A gantry's 4 m beam rests at each end on a wheeled truck. This part joins the beam to the truck's flat top. All positions are from the truck's middle, x along the beam and y along the rail.
- Truck top: 220 × 660 mm, with M12 threads at x = ±52, y = −300, 0 and 300, and places for 10 mm dowels, fitted after bolting, at x = 0, y = ±300. Cables pass through 64 mm holes at x = 0, y = ±165.
- Beam underside: from y = −268 to −68, its end at 99 mm from the truck's middle.
- Two 8 mm gussets at x = ±85 run from the beam back to y = 262.
- Cables drop from a 50 mm hole in the beam at (0, −165).
- Load: 6,000 N down through the beam's centre. If one drive fails, the beam drags the far truck with 225 N at 4,000 mm.
- Both ends must seat without twisting the beam.
- Quantity: 400 a year, two per gantry.

The beam stands 168 mm ahead of the truck's middle, so the joint has to reach well beyond it. I make the foot 198 × 640 mm. The 6,000 N then falls 320 − 168 = 152 mm inside its front edge, and the weight presses the joint shut instead of prying at the bolts.

The front bolts lie 32 mm ahead of the beam, where a spanner reaches them. The middle pair fits between the gussets.

With one drive dead, the foot must hold 225 × 4 = 900 Nm of skew. Dowels 600 mm apart take that as 1,500 N each, or 1,500 / 78.5 = 19 MPa in shear, and they keep the gantry square.

It is laser-cut from 15 mm S235, which welds to beam and gussets. After welding, both feet are faced in one plane to 12 mm. Without that, bolting down would twist the beam. The laser leaves out the two dowel holes, since its cut is too coarse for a dowel and welding would shift them. Once the gantry is square and bolted down, they are drilled and reamed to 10 H7 through foot and truck top together. A 50 mm hole continues the cables' way.

The model, in FreeCAD:

```python
"""Beam foot, about the truck's middle, with Z up from the floor: the truck's top is at 788, the beam's underside at 800."""

import FreeCAD as App
import Part
from FreeCAD import Vector

DOWN = Vector(0, 0, -1)
BOTH = (-1, 1)
CLEAR = {3: 3.4, 4: 4.5, 5: 5.5, 6: 6.6, 8: 9, 10: 11, 12: 13.5}
GAUGE = 4000
CAP_END = 330
CAP_TOP = 788
BEAM_HALF = 2099
BEAM_BOTTOM = 800
FOOT_BOLTS = [(s * 52, y, BEAM_BOTTOM) for s in BOTH for y in (-300, 0, 300)]
FOOT_DOWELS = [(0, s * 300, BEAM_BOTTOM) for s in BOTH]
DOWEL_D = 10
FOOT_CABLE_Y, CABLE_HOLE = -165, 50


def rods(d, starts, way, length):
    return [Part.makeCylinder(d / 2, length, Vector(*start), way) for start in starts]


def drill(shape, d, starts, way, depth):
    return shape.cut(rods(d, starts, way, depth))


t = BEAM_BOTTOM - CAP_TOP
half_x = BEAM_HALF - GAUGE / 2
half_y = CAP_END - 10
foot = Part.makeBox(2 * half_x, 2 * half_y, t, Vector(-half_x, -half_y, CAP_TOP))
foot = foot.makeFillet(4, [e for e in foot.Edges if e.BoundBox.ZLength > t / 2])
foot = drill(foot, CLEAR[12], FOOT_BOLTS, DOWN, t)
foot = drill(foot, DOWEL_D, FOOT_DOWELS, DOWN, t)
foot = drill(foot, CABLE_HOLE, [(0, FOOT_CABLE_Y, BEAM_BOTTOM)], DOWN, t)

result = foot
Part.show(result)
```
